This body carries a welding torch's last turning joint and swings on the end of a robot's forearm. The datum is where the swing axis crosses the torch flange's axis. A cable package 40 mm thick runs along the flange's axis and must stay free.

The swing reducer's output, 52 mm across with eight M4 threads on a 40 mm circle, faces the datum from 86 mm to the side. The flange's own reducer sits on a parallel axis 63 mm to the side; its 68 mm flange has its front face 170 mm ahead, with a 54 mm pilot behind. That flange is 5 mm thick. Four M4 screws hold it, 30.5 mm from its axis, at 45 and 120 degrees to either side of the line that leads away from the cable; a 4 mm dowel, as far out and 22 degrees above that line, places the housing in front. A shaft along that axis drives it, turned by a pair of mitre gears on the swing axis. The shaft's rear bearing, 32 mm across and 10 mm wide, starts 31 mm ahead of the datum, and its front one sits in a sleeve that reaches back to the rear one: just under 32 mm across as far as 141 mm ahead, and 52 mm from there to 157 mm. The shaft on the swing axis runs in a bearing 22 mm across and 7 mm wide, right against the swing reducer's output. Those gears run in grease. Peak torque is 44 N m, weight counts, and we build 600 a year.

Everything sits to one side of the cable: a hub on the swing axis and a barrel on the reducer's axis. The hub's inner face is 23 mm from the flange's axis and the barrel's surface 24.5 mm, so the 40 mm package passes both.

The barrel is 77 mm across, which leaves a 4 mm rim round the reducer's recess. Its front face is cut 0.2 mm short of the reducer's, so the housing bolted on in front clamps the reducer and not the casting.

The hub is 88 mm across. Its gear room is 56 mm wide, and the 16 mm wall takes two M10 grease plugs on opposite sides. A 9 mm wall closes the room toward the swing reducer; eight M4 screws go through it from inside, under a cap.

Crossing hollow shapes suit a casting. It's A356, sand cast with three cores, and the seats are then milled from both ends of the hub and from the barrel's end.

The model, in build123d:

```python
"""Wrist."""

import math
from dataclasses import dataclass
from build123d import *

STOCK = 3  # machining stock on castings
LEAD = 0.5  # lead-in chamfers
TIGHT = 0.01  # on a shaft under a bearing, k5, and off a bore round one, N7
PITCH = {3: 0.5, 4: 0.7, 5: 0.8, 6: 1, 8: 1.25, 10: 1.5, 12: 1.75, 16: 2}
TAP_DRILL = {3: 2.5, 4: 3.3, 5: 4.2, 6: 5, 8: 6.8, 10: 8.5, 12: 10.2, 16: 14}
CLEAR = {3: 3.4, 4: 4.5, 5: 5.5, 6: 6.6, 8: 9, 10: 11, 12: 13.5, 16: 18}
SINK = {3: 6.5, 4: 8, 5: 10, 6: 11, 8: 15, 10: 18, 12: 20}
DRILL_POINT, JIG_POINT = 140, 118
WAYS = {"+X": Vector(1, 0, 0), "-X": Vector(-1, 0, 0), "+Y": Vector(0, 1, 0), "-Y": Vector(0, -1, 0), "+Z": Vector(0, 0, 1), "-Z": Vector(0, 0, -1)}


def spot(way, level, u=0, v=0):
    """The point at that level along an axis; u and v are the other two coordinates, in the order x, y, z."""
    return Vector(*{"X": (level, u, v), "Y": (u, level, v), "Z": (u, v, level)}[way[1]])


def on(way, level, points=((0, 0),)):
    """Places on a face, each with its z pointing out of the face."""
    return [Plane(spot(way, level, *p), x_dir=spot(way, 0, 1, 0), z_dir=WAYS[way]).location for p in points]


def polar(radius, angle, centre=(0, 0)):
    return centre[0] + radius * math.cos(math.radians(angle)), centre[1] + radius * math.sin(math.radians(angle))


def circle_of(pcd, count, start=0, centre=(0, 0)):
    return [polar(pcd / 2, start + 360 * k / count, centre) for k in range(count)]


def outline(*corners):
    """A face through corners (u, v) or (u, v, radius)."""
    points, ends = [Vector(c[0], c[1]) for c in corners], []
    for k, c in enumerate(corners):
        here = points[k]
        a, b = (points[k - 1] - here).normalized(), (points[(k + 1) % len(points)] - here).normalized()
        radius, half = c[2] if len(c) > 2 else 0, math.acos(a.dot(b)) / 2
        ends.append((here + a * (radius / math.tan(half)), here + (a + b).normalized() * (radius / math.sin(half) - radius), here + b * (radius / math.tan(half))))
    return closed(ends)


def closed(arcs):
    """A face from arcs (start, middle, end) and the straight lines between them."""
    edges = []
    for (start, middle, end), after in zip(arcs, arcs[1:] + arcs[:1]):
        if (start - end).length > 1e-6:
            edges.append(Edge.make_three_point_arc(start, middle, end))
        if (after[0] - end).length > 1e-6:
            edges.append(Edge.make_line(end, after[0]))
    return Face(Wire(edges))


def disc(d, at=(0, 0)):
    return Face(Wire.make_circle(d / 2, Plane((*at, 0))))


def drawn(way, level, face):
    """The face, laid at that level and looking along the way, ready to be extruded."""
    face = Pos(spot(way, level)) * ({"X": Plane.YZ, "Y": Plane.XZ, "Z": Plane.XY}[way[1]] * face)
    return face if face.normal_at().dot(WAYS[way]) > 0 else -face


def end_edges(part, way):
    """The rim of the face that lies furthest along the way."""
    return max(part.faces(), key=lambda f: f.center().dot(WAYS[way])).edges()


def boss(way, level, face, height, draft=0, round_off=0):
    """A drafted extrusion with its end rounded off."""
    with BuildPart(mode=Mode.PRIVATE) as body:
        extrude(drawn(way, level, face), amount=height, taper=draft)
        if round_off:
            fillet(end_edges(body, way), round_off)
    return body.part


def spun(way, profile, at=(0, 0)):
    """A body of revolution from corners (level, radius) or (level, radius, fillet), about an axis through at."""
    with BuildPart(mode=Mode.PRIVATE) as body:
        section = Plane(spot(way, 0, *at), x_dir=spot(way, 1), z_dir=spot(way, 1).cross(spot(way, 0, 0, 1)))
        revolve(section * outline(*profile), axis=Axis(spot(way, 0, *at), spot(way, 1)))
    return body.part


def gear_outline(module, teeth, backlash):
    """Involute teeth of 20 degrees, one of them on +x."""
    pitch_r = module * teeth / 2
    base, tip, root = pitch_r * math.cos(math.radians(20)), pitch_r + module, pitch_r - 1.25 * module
    involute = lambda r: math.tan(a := math.acos(min(base / r, 1))) - a
    half = lambda r: math.degrees((math.pi * module / 2 - backlash) / (2 * pitch_r) + involute(pitch_r) - involute(r))
    foot, arcs = root + 0.25 * module, []
    for k in range(teeth):
        at = lambda r, side, more=0: Vector(*polar(r, 360 * k / teeth + side * (half(r) + math.degrees(more / r))))
        arcs += [(at(root, -1, 0.2 * module),) * 3, (at(foot, -1), at(pitch_r, -1), at(tip, -1)), (at(tip, 1), at(pitch_r, 1), at(foot, 1)), (at(root, 1, 0.2 * module),) * 3]
    return closed(arcs)


@dataclass
class Holes:
    """Holes from places on a face. kind: drill, tap, ream, or flat for a counterbore or spot face; above: stock over the face."""
    places: list
    d: float
    depth: float
    kind: str = "drill"
    through: bool = False
    above: float = 0
    pitch: float = 0
    point: float = DRILL_POINT

    @property
    def drill(self):
        if self.kind == "tap":
            return TAP_DRILL[self.d] if self.pitch == PITCH[self.d] else self.d - self.pitch
        return self.d - (0.2 if self.d < 13 else 0.5) if self.kind == "ream" else self.d

    @property
    def drill_depth(self):
        return self.depth + (0.5 if self.through else {"tap": 2 * self.pitch, "ream": 1}.get(self.kind, 0))

    def tools(self):
        top, r, core = self.above + 0.5, self.d / 2, self.drill / 2
        profile = [(top, 0), (top, r), (-self.depth - 0.5 * self.through, r)]
        if self.through or self.kind == "flat":
            profile += [(profile[-1][0], 0)]
        else:
            profile += [(-self.depth, core), (-self.drill_depth, core)] * (core < r) + [(-self.drill_depth - core / math.tan(math.radians(self.point / 2)), 0)]
        tool = Solid.revolve(Face(Wire.make_polygon([(radius, 0, z) for z, radius in profile])), 360, Axis.Z)
        return [tool.moved(p) for p in self.places]


@dataclass
class Seat:
    """A round recess with its floor at one level, cut down from another. A fit is H7, or N7 round a bearing, and has a lead-in at its mouth."""
    way: str
    floor: float
    top: float
    d: float
    at: tuple = (0, 0)
    fit: bool = False

    def tools(self):
        r, up = self.d / 2, math.copysign(1, self.top - self.floor)
        mouth = [(self.top - up * LEAD, r), (self.top, r + LEAD)] if self.fit else [(self.top, r)]
        return [spun(self.way, [(self.floor, 0), (self.floor, r), *mouth, (self.top, 0)], self.at)]


@dataclass
class Pocket:
    """All within an outline, between two levels. Faced: the outline has no walls, and a face mill runs over it."""
    way: str
    floor: float
    top: float
    shape: Face
    faced: bool = False

    def tools(self):
        return [Solid.extrude(drawn(self.way, self.floor, self.shape), WAYS[self.way] * abs(self.top - self.floor))]


def faced(way, level, shape):
    return Pocket(way, level, level + (2 * STOCK + 1) * (1 if way[0] == "+" else -1), shape, True)


def tapped(places, d, depth, **more):
    return Holes(places, d, depth, "tap", **{"pitch": PITCH[d], **more})


def cleared(places, d, depth, **more):
    return Holes(places, CLEAR[d], depth, through=True, **more)


def sunk(places, d, depth, **more):
    return Holes(places, SINK[d], depth, "flat", **more)


class ZeroHole(Holes):
    """Each joint has one in either link. At the joint's zero the two pins of a gauge drop into both, and its encoder is set"""

    def __init__(self, place):
        super().__init__([place], 4, 6, "ream", above=1, point=JIG_POINT)


def machined(cuts):
    """The tools of all cuts, to be subtracted."""
    return [tool for cut in cuts for tool in cut.tools()]


@dataclass
class Gear:
    module: float
    teeth: int
    z0: float
    z1: float

    @property
    def tip(self):
        return self.module * (self.teeth + 2)

    @property
    def width(self):
        return self.z1 - self.z0

    @property
    def backlash(self):
        return 0.05 * self.module

    def gaps(self):
        return drawn("+Z", self.z0, Face(disc(self.tip + 2).outer_wire(), [gear_outline(self.module, self.teeth, self.backlash).outer_wire()]))


@dataclass
class Wave:
    """Strain wave unit with a crossed roller bearing: the flange lies under z = 0, the output looks to +z."""
    name: str
    ratio: int
    body: float
    flange: float
    flange_t: float
    screws: list
    screw: int
    out_d: float
    out_z: float
    out_pcd: float
    out_count: int
    out_screw: int
    out_bore: float
    rear_d: float
    rear_z: float
    hub_d: float
    hub_z: float
    bore: float
    grams: float

    def out_screws(self):
        return circle_of(self.out_pcd, self.out_count, 180 / self.out_count)


J5_WAVE = Wave("strain wave reducer, flat hollow high-torque unit 17, 50 to 1, 21 N m, bore 14", 50, 62, 78, 5, circle_of(70, 12), 3, 52, 25, 40, 8, 4, 20, 60, 7, 32, 8, 14, 750)
J6_WAVE = Wave("strain wave reducer, unit 14, 30 to 1, 4 N m", 30, 44, 68, 5, [polar(30.5, a) for a in (-120, -45, 45, 120)], 4, 36, 17, 26, 6, 3, 12, 54, 11, 20, 13, 8, 380)
J5_SEAT_Y = 111
WRIST_HUB_D, WRIST_Y0, WRIST_Y1, WRIST_BARREL_D, WRIST_X1 = 88, 23, 102.5, 77, 170
J5_OUT_Y, WRIST_WALL_Y, BEVEL_ROOM = J5_SEAT_Y - J5_WAVE.out_z, 77, 56
CAP_SCREWS = circle_of(68, 4, 45)
J6_GEAR = Gear(1, 78, 1, 10)
J6_PINION = Gear(1, 48, 0, 4.5)
BEVEL_BACK = 22
BARREL_AT = (J6_GEAR.module * (J6_GEAR.teeth + J6_PINION.teeth) / 2, 0)
DRIVE_BEARING = (12, 32, 10)
DRIVE_BEARING_X = 31
DRIVE_SLEEVE_D = 52
DRIVE_SLEEVE_X = 141
J6_DOWEL = 4
WRIST_DOWEL = polar(30.5, 22)
J6_SCREWS, WRIST_DOWELS = [[(BARREL_AT[0] + u, v) for u, v in points] for points in (J6_WAVE.screws, [WRIST_DOWEL])]


def wrist_body():
    hub, barrel = WRIST_HUB_D / 2, WRIST_BARREL_D / 2
    with BuildPart() as wrist:
        add(spun("+Y", [(WRIST_Y0 - 2, 0), (WRIST_Y0 - 2, hub), (WRIST_Y1 + 2, hub), (WRIST_Y1 + 2, 0)]))
        add(spun("+X", [(0, 0), (0, barrel), (WRIST_X1 + 2, barrel), (WRIST_X1 + 4, 0)], BARREL_AT))
        fillet(wrist.edges(Select.NEW), 5)
    return wrist.part


def wrist_room():
    mouth = DRIVE_SLEEVE_D / 2 - STOCK
    with BuildPart() as room:
        add(boss("+Y", 0, disc(BEVEL_ROOM), WRIST_WALL_Y - STOCK, 0, 2.5))
        add(boss("-Y", WRIST_Y1 + 10, disc(J5_WAVE.body - 2), WRIST_Y1 + 4 - J5_OUT_Y, 0, 3))
        add(spun("+X", [(50, 0), (50, 30, 8), (DRIVE_SLEEVE_X - 8, 30, 6), (DRIVE_SLEEVE_X, mouth, 6), (WRIST_X1 + 10, mouth), (WRIST_X1 + 10, 0)], BARREL_AT))
    return room.part


MITRE_SCREW_Z = 4
WRIST_PLUGS = [Rot(0, a, 0) * Pos(0, BARREL_AT[0] - BEVEL_BACK + MITRE_SCREW_Z, WRIST_HUB_D / 2 - 1) for a in (10, 190)]


def wrist_cuts():
    flange = WRIST_X1 - J6_WAVE.flange_t
    return [
        faced("+Y", WRIST_Y1, disc(WRIST_HUB_D + 20)),
        Seat("+Y", J5_OUT_Y + 3, WRIST_Y1, J5_WAVE.body + 4),
        Seat("+Y", J5_OUT_Y, J5_OUT_Y + 3, J5_WAVE.out_d, fit=True),
        Seat("+Y", J5_OUT_Y - CROSS_BEARING[2], J5_OUT_Y, CROSS_BEARING[1] - TIGHT, fit=True),
        Seat("+Y", WRIST_WALL_Y - 2 * STOCK, J5_OUT_Y - CROSS_BEARING[2], CROSS_BEARING[1] - 4),
        faced("-Y", WRIST_Y0, disc(WRIST_HUB_D + 20)),
        Seat("-Y", WRIST_WALL_Y, WRIST_WALL_Y - 2 * STOCK, BEVEL_ROOM - 2),
        faced("+X", WRIST_X1 - 0.2, disc(WRIST_BARREL_D + 20, BARREL_AT)),
        Seat("+X", flange, WRIST_X1, J6_WAVE.flange + 1, BARREL_AT),
        Seat("+X", WRIST_X1 - J6_WAVE.rear_z - 1, flange, J6_WAVE.rear_d, BARREL_AT, True),
        Seat("+X", DRIVE_SLEEVE_X - 7, WRIST_X1 - J6_WAVE.rear_z - 1, DRIVE_SLEEVE_D, BARREL_AT, True),
        Seat("+X", DRIVE_BEARING_X + DRIVE_BEARING[2], 52, DRIVE_BEARING[1] + 2, BARREL_AT),
        Seat("+X", DRIVE_BEARING_X, DRIVE_BEARING_X + DRIVE_BEARING[2], DRIVE_BEARING[1] - TIGHT, BARREL_AT, True),
        Seat("+X", 20, DRIVE_BEARING_X, 28, BARREL_AT),
        cleared(on("+Y", J5_OUT_Y, J5_WAVE.out_screws()), 4, J5_OUT_Y - WRIST_WALL_Y + STOCK),
        sunk(on("-Y", WRIST_WALL_Y, J5_WAVE.out_screws()), 4, 4),
        tapped(on("-Y", WRIST_Y0, CAP_SCREWS), 3, 8),
        tapped(on("+X", flange, J6_SCREWS), 4, 12),
        Holes(on("+X", flange, WRIST_DOWELS), J6_DOWEL, 6, "ream"),
        tapped(WRIST_PLUGS, 10, (WRIST_HUB_D - BEVEL_ROOM) / 2, through=True, above=1, pitch=1),
        ZeroHole(*on("-Z", -WRIST_HUB_D / 2, [(0, WRIST_Y1 - 10)])),
    ]


CROSS_BEARING = (8, 22, 7)

with BuildPart() as wrist:
    add(wrist_body())
    add(wrist_room(), mode=Mode.SUBTRACT)
    add(machined(wrist_cuts()), mode=Mode.SUBTRACT)

result = wrist.part
```
